- Anchors one end of a small extension spring. Two springs, each between two posts, take the play out of a spectrophotometer's mirror and grating drives.
- Quantity: 12,000 a year, four in each instrument.
- Datum: the face that the post stands on.
- Two posts stand in steel plates 2 mm thick, each with a reamed 3 mm through hole. Two stand on cast aluminium bosses of 7 mm diameter, with 3 mm holes 7 mm deep.
- Spring: 5 mm outside diameter, 0.5 mm wire, round hooks with 4 mm inside diameter. Its axis lies 3.7 mm above the datum.
- Pull: up to 5 N, square to the post. The hook swivels on the post as the drive turns and must not slip off.
- The posts must stay put without service, at up to 90 °C.

The same post has to hold in thin steel and in a blind hole in aluminium. Its spigot is therefore 3.03 mm in diameter, a press fit in both, and 4 mm long, which still leaves 3 mm below it in the blind hole. A 0.3 mm chamfer starts it straight. The 5 mm shoulder seats on the face and sets the height.

The hook lies in a groove 3 mm in diameter and 5.4 mm wide, from 1 to 6.4 mm above the seat. The groove's middle is at 3.7 mm, and it is 0.4 mm wider than the spring's coils. The head is 5 mm across, wider than the hook's 4 mm inside, so the hook cannot slide off over the top.

Bending is slight: 5 N x 3.7 mm on a 3.03 mm spigot gives 7 MPa.

Everything is round and small, so the post is turned from bar. Stainless 303 cuts freely and needs no plating, which would change the press fit.

The part in CadQuery (millimetres):

```python
"""Spring post."""

import cadquery as cq

POST_D = 5
POST_H = 8
SPIGOT = (3, 4)

POST_GROOVE = (3, 1, 6.4)

r, s, (d, low, high) = POST_D / 2, SPIGOT[0] / 2 + 0.015, POST_GROOVE

result = (
    cq.Workplane("XZ")
    .polyline([
        (0, POST_H),
        (0, -SPIGOT[1]),
        (s - 0.3, -SPIGOT[1]),
        (s, 0.3 - SPIGOT[1]),
        (s, 0),
        (r, 0),
        (r, low),
        (d / 2, low),
        (d / 2, high),
        (r, high),
        (r, POST_H),
    ])
    .close()
    .revolve(360, (0, 0), (0, 1))
)
```
